Wanted, 300 a year: the joint between a 10 mm vertical post and a 6 mm horizontal outlet arm on a laboratory instrument. The datum is the point where the two axes cross. The arm starts 5.5 mm from it and runs away from the post; users draw it out by up to 14 mm and must be able to lock it there, and to see whether it still reaches its lock. They also slide and swing the whole joint on the post and lock that. Both locks are M4 thumb screws with 8 mm shanks. A 30 N push up or down at the arm's end gives 3.3 N m at the post. Splashes are common, and adjustment is by hand only.

Two crossing bores in one round bar make the joint, turned from 16 mm brass, drilled in a jig and chromed. The post's bore is 10.1 mm and the arm's 6.1 mm: 0.1 mm of play lets both slide by hand. Beside the post 2.95 mm of wall remains on each side. At 3.3 N m these walls see about 50 MPa, which brass stands.

The bar reaches 29.5 mm toward the arm, so the arm is guided over 24 mm. Its screw sits at 21.5 mm. Drawn out 14 mm, the arm's end is at 19.5 mm, still under the screw. A 4 mm countersunk hole in the side at the same place shows whether the arm is there.

Behind the post the bar goes on to 12 mm, which gives the post's screw 7 mm of thread. This screw lies on the arm's axis, so one drilling from the end serves both. The post's bore is countersunk at both mouths.

CAD program (CadQuery, mm):

```python
"""Clamp. The arm runs along z, away from the post; the post passes along x."""

import cadquery as cq

LEAD_IN = 0.5
POST_D = 10
SLIDE_PLAY = 0.1  # on bright bar, which is not turned
ARM_D = 6
CLAMP_D = 16
CLAMP_ENDS = (-12, 29.5)
CLAMP_SCREW_AT = 21.5
POST_SINK = 12.5  # at both mouths of the clamp's cross bore
SIGHT_D = 4
SIGHT_SINK = 6

clamp = (
    cq.Workplane("XY", origin=(0, 0, CLAMP_ENDS[0]))
    .circle(CLAMP_D / 2)
    .extrude(CLAMP_ENDS[1] - CLAMP_ENDS[0])
    .faces(">Z")
    .workplane()
    .hole(ARM_D + SLIDE_PLAY, CLAMP_ENDS[1])
    .faces("<Z or >Z")
    .edges()
    .chamfer(LEAD_IN)
    .faces("<Z")
    .workplane()
    .hole(4)
)

post_r = (POST_D + SLIDE_PLAY) / 2
sink_end = CLAMP_D / 2 - (POST_SINK / 2 - post_r)
cross_bore = (
    cq.Workplane("XY")
    .polyline(
        [
            (-CLAMP_D / 2, 0),
            (-CLAMP_D / 2, POST_SINK / 2),
            (-sink_end, post_r),
            (sink_end, post_r),
            (CLAMP_D / 2, POST_SINK / 2),
            (CLAMP_D / 2, 0),
        ]
    )
    .close()
    .revolve(360, (0, 0, 0), (1, 0, 0))
)
screw_hole = cq.Workplane("YZ", origin=(0, 0, CLAMP_SCREW_AT)).circle(4 / 2).extrude(CLAMP_D / 2)

result = (
    clamp.cut(cross_bore)
    .cut(screw_hole)
    .copyWorkplane(cq.Workplane("XZ", origin=(0, -CLAMP_D / 2, CLAMP_SCREW_AT)))
    .pushPoints([(0, 0)])
    .cskHole(SIGHT_D, SIGHT_SINK, 90, CLAMP_D / 2)  # shows that the arm reaches under its screw
)
```
